This fixed half of a drone's payload release carries a door's hinge and a latch servo. Datum: middle of the drone's plate; x along the payload, y toward the hinge, z away from the plate.

- Plate screws: M2.5 self-tapping, at x ±10, y ±22, entering up to 6 mm.
- Payload: 55 mm cylinder, axis at z 30.5.
- Door: edge at z 30.5; hinge axis y 29.8, z 30.5; central knuckle 29.2 mm long, 2.4 mm radius; 2 mm screws, heads at x ±21.1. Its lugs, at x ±14.5, 6.5 to 8.5 mm from the axis, must stop it at 150°.
- Door's locating notch: centre x -7.1, 8.3 x 3.2 mm, 45° ends, outer wall y -29.2.
- Servo: case 11.5 x 23 mm, centre y -37.4, z 16.3; ears seat at x 1.2; two 2 x 8 screws 28 mm apart in z. Its arm sweeps the -x side.
- Loads along +z: 14 N on one hinge screw, 17 N on the servo.
- Sun, 60 °C, low mass; 300 a year.

Three neighbours fasten to this piece, so I make it one print and avoid joints between them. ASA stands the sun and 60 °C, and 300 a year doesn't pay for a mould.

It prints standing on its +x end, so the beads run round the trough. Inside, a skin of about 1 mm lies between ribs that rise to the 55.4 mm bore. A tunnel under each flank saves more mass. Bosses of 5 mm in the tunnels take pilots 6.5 mm deep for the plate screws.

The servo sits in a sleeve 10.2 mm long with 0.25 mm of play on each side. The sleeve's -x face takes the ears, and its pilots are 7.5 mm deep.

At the hinge, a 5 mm knuckle at each end has a 2.3 mm bore, so the 2 mm screws turn freely. Two lugs, 75° below the split, meet the door's at 150°. A tooth 1.3 mm thick and 2.8 mm high enters the notch with 0.2 mm of play, chamfered to lead it in.

The bore leaves the payload 0.2 mm on each side. At 55 mm it would have no clearance, so the payload could stick when the door opens, and whole end knuckles would stand 0.1 mm into it (29.8 - 2.4 = 27.4 mm from the axis). So the bore is cut after the knuckles are added, and through them too; 0.95 mm of wall stays between it and their screw holes (29.8 - 1.15 - 27.7). The tooth's inner face stands at y -27.7, level with the bore's edge.

The door's own knuckle reaches 27.4 mm as well, and would leave the payload only 0.1 mm in all (27.7 + 27.4 - 55). I ask the door's designer to bring its radius down to 2.1 mm, which ends it at 27.7 mm; the room for it here suits either size.

The part in CadQuery (millimetres):

```python
"""Cradle."""

from math import cos, radians, sin, sqrt, tan

import cadquery as cq

LENGTH = 40
OUTER_R = 30.5
BORE_R = 27.5  # the payload's own radius
PAYLOAD_PLAY = 0.2  # each side; the finished bore is wider by this, so that the payload drops out
AXIS_Z = OUTER_R
SKIN = 1  # wall between the ribs
RIM = 1.2  # full wall at each end
EDGE_BREAK = 0.3
CORNER_CUT = 2  # both ends of the latch edge
RAIL = 2  # full wall along the latch edge
RAMP_ANGLE = 45  # both shells are printed standing on their +X end, and hidden ledges that face that way rise on a ramp
DIAGONAL_W = 1.6  # along X
DIAGONAL_ANGLE = 34  # from the Y axis, seen square to the base
RIB_W = 1
RING_R = 5.5
GUSSET_ANGLE = 57  # beyond this, diagonal and rim run together as one wide rim
TAPER_W, TAPER_ANGLE = 1.4, 6  # the pocket between them narrows to its tip
BASE_W = 50
BASE_CORNER_R = 0.8
BASE_BLEND_R = 6  # where the side walls run into the tube
TUNNEL_WALL, TUNNEL_CORNER_R, TUNNEL_TOP_R = 1.1, 0.4, 0.7
FLOOR_W = 22.2  # flat floor between the tunnels
FLOOR_T = 0.9  # it lies against the drone's plate
STEP_H, STEP_R = 1.9, 2  # up from the floor onto a tunnel's roof
SHELF_Z, SHELF_R, SHELF_COVE_R = 9.6, 2, 0.5  # the roof rounds over the tunnel's top into a shelf, which meets the side wall
MOUNT_PITCH_X, MOUNT_PITCH_Y = 20, 44  # where the flanks are deep; the drone's plate is drilled 2.7 to suit
MOUNT_PILOT_D, MOUNT_PILOT_DEPTH = 2.1, 6.5  # for blunt M2.5 self-tapping screws, 5 or 8 long through a 2 mm plate
MOUNT_BOSS_D = 5
TOOTH_L, TOOTH_T, TOOTH_H = 7.5, 1.3, 2.8
TOOTH_CHAMFER = 0.5  # lead-in on its outer face
HINGE_Y = 29.8
KNUCKLE_R = 2.4
KNUCKLE_L = 5  # the cradle's, one at each end
KNUCKLE_GAP = 0.45
PIVOT_D = 2.3  # the screw turns in the cradle, and its thread grips in the door
DOOR_OPEN = 150  # here the stop lugs meet, before the walls do
STOP_FROM, STOP_TO = 6.5, 8.5  # the lugs' faces, from the hinge's axis
STOP_X, STOP_W, STOP_H, STOP_FOOT = 14.5, 6.5, 2.5, 1.5  # near the knuckles; each lug spreads toward the wall
PILOT_D = 1.7  # for the 2 mm screws through the servo's ears
LEAD_IN = 0.3
SERVO_X, SERVO_Y, SHAFT_Z = 1.2, -37.4, 22.3
CASE_L, CASE_W, CASE_CORNER_R = 23, 11.5, 0.8
SHAFT_FROM_END = 5.5
CASE_MID = SHAFT_FROM_END - CASE_L / 2
EAR_PITCH = 28
EAR_PILOT_DEPTH = 7.5
SLEEVE_L, SLEEVE_H, SLEEVE_Y = 10.2, 32.2, -45.3
SLEEVE_SLOPE_Y = -35.2  # from here its top falls to the latch edge
SLEEVE_CORNER_R, SLEEVE_CHAMFER = 1.2, 0.5
WINDOW_PLAY = 0.25  # each side
WEB_WALL = 1.2  # round the opening between sleeve and cradle, and the pockets under the servo
EAR_BOSS_W = 4  # between those pockets
HOOK_X, HOOK_W = -11, 7.8
SERVO_MID_Z = SHAFT_Z + CASE_MID
RIB_DEPTH = 2 * (OUTER_R - BORE_R)  # past the floor of the deepest pocket
RELIEF_R = KNUCKLE_R + KNUCKLE_GAP
TOOTH_X = HOOK_X + HOOK_W / 2


def on_circle(radius, y):
    """How far above or below the bore's axis a circle about it passes y."""
    return sqrt(radius ** 2 - y ** 2)


def rounded(outline, corners):
    """A sketch of a closed outline, rounded at these corners, each given as a point and a radius."""
    sketch = cq.Sketch().face(outline.val())
    for spot, radius in corners:
        sketch = sketch.vertices(cq.NearestToPointSelector((*spot, 0))).fillet(radius).reset()
    return sketch


def trapezoid(width, height, y=0):
    """The corners of a trapezoid that stands on its wide side at y."""
    top = width / 2 - height / tan(radians(RAMP_ANGLE))
    return [(-width / 2, y), (width / 2, y), (top, y + height), (-top, y + height)]


def bar(radius, length, y=0):
    """A cylinder along X, at the height of the bore's axis."""
    return cq.Workplane("YZ", origin=(-length / 2, y, AXIS_Z)).circle(radius).extrude(length)


def web(rows):
    """A rib that stands square to the wall, through rows of an angle round the bore and two places along it."""
    sections = [
        cq.Workplane(cq.Plane.XZ().rotated((angle, 0, 0)))
        .moveTo(x0, BORE_R - SKIN)
        .rect(x1 - x0, SKIN + RIB_DEPTH, centered=False)
        .val()
        for angle, x0, x1 in rows
    ]
    return cq.Workplane(obj=cq.Solid.makeLoft(sections))


def diagonal_x(angle):
    """Where along the bore the middle of a diagonal lies, at this angle round it."""
    return BORE_R * sin(radians(angle)) * tan(radians(DIAGONAL_ANGLE))


def pockets(section):
    """The room in the cradle's shell, less its rims and ribs: four diagonals, a spine, and a ring."""
    inner_x = LENGTH / 2 - RIM

    # One diagonal, the wide rim that it runs into, and the taper of the pocket between them
    ribs = (
        web([(a, diagonal_x(a) - DIAGONAL_W / 2, diagonal_x(a) + DIAGONAL_W / 2) for a in range(5, 100, 10)])
        .union(web([(a, diagonal_x(a), LENGTH / 2) for a in (GUSSET_ANGLE, (GUSSET_ANGLE + 90) / 2, 90)]))
        .union(web([(GUSSET_ANGLE - TAPER_ANGLE, inner_x, LENGTH / 2), (GUSSET_ANGLE, inner_x - TAPER_W, LENGTH / 2)]))
        .mirror("XZ", union=True)
        .mirror("YZ", union=True)
    )

    # Spine and ring
    ribs = (
        ribs.union(cq.Workplane("XY").rect(LENGTH, RIB_W).extrude(OUTER_R))
        .union(cq.Workplane("XY").circle(RING_R).extrude(OUTER_R))
        .cut(cq.Workplane("XY").circle(RING_R - RIB_W).extrude(BORE_R + RIB_DEPTH))
        .rotate((0, 0, 0), (1, 0, 0), 180)
        .translate((0, 0, AXIS_Z))
    )

    room = (
        cq.Workplane("YZ", origin=(-inner_x, 0, 0))
        .placeSketch(section)
        .extrude(2 * inner_x)
        .mirror("XZ", union=True)
        .cut(cq.Workplane("XY").box(LENGTH, OUTER_R, 2 * RAIL).translate((0, -OUTER_R, AXIS_Z)))
    )

    # A ramp under the far rim
    ledge = (
        cq.Workplane("XY", origin=(-inner_x, 0, AXIS_Z))
        .polyline([
            (-RIM, BORE_R - SKIN),
            (0, BORE_R - SKIN),
            (0, BORE_R),
            (RIB_DEPTH / tan(radians(RAMP_ANGLE)), BORE_R + RIB_DEPTH),
            (-RIM, BORE_R + RIB_DEPTH),
        ])
        .close()
        .revolve(360, (0, 0, 0), (1, 0, 0))
    )
    return room.cut(ledge).cut(ribs)


def stop_lugs():
    """Two lugs behind the hinge; their faces lie in a plane through its axis."""
    angle = radians(DOOR_OPEN / 2)
    near, far = [(HINGE_Y + reach * cos(angle), -reach * sin(angle)) for reach in (STOP_FROM, STOP_TO)]
    feet = [(on_circle(OUTER_R - SKIN / 2, z), z) for z in (far[1] - STOP_FOOT, near[1] + STOP_FOOT)]
    profile = (
        cq.Workplane("YZ", origin=(-LENGTH / 2, 0, AXIS_Z))
        .polyline([near, far, *feet])
        .close()
        .extrude(LENGTH)
    )
    lug = (
        cq.Workplane("XY", origin=(STOP_X, 0, AXIS_Z))
        .polyline(trapezoid(STOP_W + SKIN, STOP_H + SKIN / 2, OUTER_R - SKIN / 2))
        .close()
        .revolve(360, (0, 0, 0), (1, 0, 0))
        .intersect(profile)
    )
    return lug.mirror("YZ", union=True)


def cradle_pocket_section():
    """Half the inside of the cradle's skin: a flat floor, a step onto the tunnel's roof, a rounded shelf, and the round flank."""
    side_y = BASE_W / 2 - TUNNEL_WALL
    step = (FLOOR_W / 2, FLOOR_T + STEP_H)
    shelf = (on_circle(OUTER_R, AXIS_Z - SHELF_Z), SHELF_Z)
    cove = (side_y, SHELF_Z)
    flank = (side_y, AXIS_Z - on_circle(OUTER_R - SKIN, side_y))
    outline = (
        cq.Workplane("XY")
        .moveTo(0, AXIS_Z)
        .lineTo(0, FLOOR_T)
        .lineTo(step[0], FLOOR_T)
        .lineTo(*step)
        .radiusArc(shelf, -OUTER_R)
        .lineTo(*cove)
        .lineTo(*flank)
        .radiusArc((OUTER_R - SKIN, AXIS_Z), SKIN - OUTER_R)
        .close()
    )
    return rounded(outline, [(step, STEP_R), (shelf, SHELF_R), (cove, SHELF_COVE_R)])


side_y = BASE_W / 2 - TUNNEL_WALL
window_y = SERVO_Y + CASE_W / 2 + WINDOW_PLAY

# Trough on a flat base
blend_z = AXIS_Z - on_circle(OUTER_R, BASE_W / 2)
trough = (
    cq.Workplane("XY")
    .moveTo(-BASE_W / 2, 0)
    .lineTo(BASE_W / 2, 0)
    .lineTo(BASE_W / 2, blend_z)
    .radiusArc((OUTER_R, AXIS_Z), -OUTER_R)
    .lineTo(-OUTER_R, AXIS_Z)
    .radiusArc((-BASE_W / 2, blend_z), -OUTER_R)
    .close()
)
trough = rounded(trough, [
    ((-BASE_W / 2, 0), BASE_CORNER_R),
    ((BASE_W / 2, 0), BASE_CORNER_R),
    ((-BASE_W / 2, blend_z), BASE_BLEND_R),
    ((BASE_W / 2, blend_z), BASE_BLEND_R),
])
cradle = (
    cq.Workplane("YZ", origin=(-LENGTH / 2, 0, 0))
    .placeSketch(trough)
    .extrude(LENGTH)
    .faces(">Z")
    .edges("<Y")
    .chamfer(EDGE_BREAK)
)

# A tunnel under each flank
roof_r = OUTER_R + TUNNEL_WALL
inner_foot = (on_circle(roof_r, AXIS_Z - TUNNEL_WALL), TUNNEL_WALL)
outer_foot = (side_y, TUNNEL_WALL)
top = (side_y, AXIS_Z - on_circle(roof_r, side_y))
tunnel = (
    cq.Workplane("XY")
    .moveTo(*inner_foot)
    .lineTo(*outer_foot)
    .lineTo(*top)
    .radiusArc(inner_foot, roof_r)
    .close()
)
tunnel = rounded(tunnel, [(inner_foot, TUNNEL_CORNER_R), (outer_foot, TUNNEL_CORNER_R), (top, TUNNEL_TOP_R)])
cradle = cradle.cut(
    cq.Workplane("YZ", origin=(-LENGTH / 2, 0, 0))
    .placeSketch(tunnel)
    .extrude(LENGTH)
    .mirror("XZ", union=True)
)

# Bosses in the tunnels for the drone's screws, each on a ramp from the side wall
boss_r = MOUNT_BOSS_D / 2
boss_h = (BASE_W - TUNNEL_WALL - MOUNT_PITCH_Y) / 2
ramp_foot = (boss_r * cos(radians(RAMP_ANGLE)), -boss_r * sin(radians(RAMP_ANGLE)))
ramp_top = (ramp_foot[0] + (boss_h - ramp_foot[1]) / tan(radians(RAMP_ANGLE)), boss_h)
boss = (
    cq.Workplane("XY", origin=(0, MOUNT_PITCH_Y / 2, TUNNEL_WALL / 2))
    .moveTo(-boss_r, boss_h)
    .lineTo(-boss_r, 0)
    .threePointArc((0, -boss_r), ramp_foot)
    .lineTo(*ramp_top)
    .close()
    .extrude(AXIS_Z - on_circle(OUTER_R, side_y))
)
bosses = (
    boss.translate((-MOUNT_PITCH_X / 2, 0, 0))
    .union(boss.translate((MOUNT_PITCH_X / 2, 0, 0)))
    .mirror("XZ", union=True)
)
cradle = cradle.union(bosses).cut(bar(BORE_R, LENGTH))

# Pockets between the ribs, which are symmetric both ways
cradle = cradle.cut(pockets(cradle_pocket_section()))

# Sleeve for the servo, on a hollow web
band = cq.Workplane("XY").polyline([
    (SLEEVE_Y, 0),
    (-side_y, 0),
    (-side_y, AXIS_Z - EDGE_BREAK),
    (-OUTER_R, AXIS_Z - EDGE_BREAK),
    (SLEEVE_SLOPE_Y, SLEEVE_H),
    (SLEEVE_Y, SLEEVE_H),
]).close()
band = rounded(band, [
    ((SLEEVE_Y, 0), SLEEVE_CORNER_R),
    ((SLEEVE_Y, SLEEVE_H), SLEEVE_CORNER_R),
    ((SLEEVE_SLOPE_Y, SLEEVE_H), SLEEVE_CORNER_R),
])
window = (
    cq.Workplane("YZ", origin=(SERVO_X, SERVO_Y, SERVO_MID_Z))
    .rect(CASE_W + 2 * WINDOW_PLAY, CASE_L + 2 * WINDOW_PLAY)
    .extrude(SLEEVE_L)
    .edges("|X")
    .fillet(CASE_CORNER_R)
)
sleeve = (
    cq.Workplane("YZ", origin=(SERVO_X, 0, 0))
    .placeSketch(band)
    .extrude(SLEEVE_L)
    .edges(">X")
    .filter(lambda e: e.Center().y < -OUTER_R)
    .chamfer(SLEEVE_CHAMFER)
    .cut(window)
)
sleeve = sleeve.newObject(sleeve.faces("<X").val().innerWires()).edges().chamfer(LEAD_IN)

opening_y = window_y + WEB_WALL
opening_r = OUTER_R + EDGE_BREAK
opening = (
    cq.Workplane("XY")
    .moveTo(opening_y, WEB_WALL)
    .lineTo(-BASE_W / 2, WEB_WALL)
    .lineTo(-BASE_W / 2, AXIS_Z - on_circle(opening_r, BASE_W / 2))
    .radiusArc((opening_y, AXIS_Z - on_circle(opening_r, opening_y)), opening_r)
    .close()
)
opening = cq.Sketch().face(opening.val()).vertices().fillet(TUNNEL_CORNER_R).reset()
sleeve = sleeve.cut(cq.Workplane("YZ", origin=(SERVO_X, 0, 0)).placeSketch(opening).extrude(SLEEVE_L))

pocket_w = (CASE_W + 2 * WINDOW_PLAY - EAR_BOSS_W) / 2
sleeve = sleeve.cut(
    cq.Workplane("XY", origin=(SERVO_X + SLEEVE_L / 2, SERVO_Y, WEB_WALL))
    .rarray(1, pocket_w + EAR_BOSS_W, 1, 2)
    .rect(SLEEVE_L - 2 * WEB_WALL, pocket_w)
    .extrude(SERVO_MID_Z)
)
sleeve = sleeve.cut(bar(OUTER_R - SKIN / 2, LENGTH))
cradle = cradle.union(sleeve)

# Hinge: room for the door's knuckle between two of its own
knuckles = (
    bar(KNUCKLE_R, KNUCKLE_L, HINGE_Y)
    .edges("%CIRCLE")
    .chamfer(LEAD_IN)
    .translate(((LENGTH - KNUCKLE_L) / 2, 0, 0))
    .mirror("YZ", union=True)
)
cradle = cradle.cut(bar(RELIEF_R, LENGTH - 2 * KNUCKLE_L, HINGE_Y)).union(knuckles).union(stop_lugs())

# Finished bore, through the end knuckles too
cradle = cradle.cut(bar(BORE_R + PAYLOAD_PLAY, 2 * LENGTH))

# Latch edge
corner_cuts = (
    cq.Workplane("XZ", origin=(0, SKIN - BORE_R, 0))
    .pushPoints([(-LENGTH / 2, AXIS_Z), (LENGTH / 2, AXIS_Z)])
    .polygon(4, 2 * CORNER_CUT)
    .extrude(OUTER_R - BORE_R + 2 * SKIN)
)
tooth = (
    cq.Workplane("XZ", origin=(TOOTH_X, -BORE_R - PAYLOAD_PLAY, AXIS_Z))
    .polyline(trapezoid(TOOTH_L, TOOTH_H))
    .close()
    .extrude(TOOTH_T)
    .faces(">Z")
    .edges("<Y")
    .chamfer(TOOTH_CHAMFER)
)
cradle = cradle.cut(corner_cuts).union(tooth)

# Holes
for plane, x in (("ZY", -LENGTH / 2), ("YZ", LENGTH / 2)):
    cradle = (
        cradle.copyWorkplane(cq.Workplane(plane, origin=(x, HINGE_Y, AXIS_Z)))
        .cskHole(PIVOT_D, PIVOT_D + 2 * LEAD_IN, 90, KNUCKLE_L)
    )
cradle = (
    cradle.copyWorkplane(cq.Workplane("ZY", origin=(SERVO_X, SERVO_Y, SERVO_MID_Z)))
    .rarray(EAR_PITCH, 1, 2, 1)
    .cskHole(PILOT_D, PILOT_D + 2 * LEAD_IN, 90, EAR_PILOT_DEPTH)
)
cradle = (
    cradle.copyWorkplane(cq.Workplane("YX"))
    .rarray(MOUNT_PITCH_Y, MOUNT_PITCH_X, 2, 2)
    .cskHole(MOUNT_PILOT_D, MOUNT_PILOT_D + 2 * LEAD_IN, 90, MOUNT_PILOT_DEPTH)
)

result = cradle
```
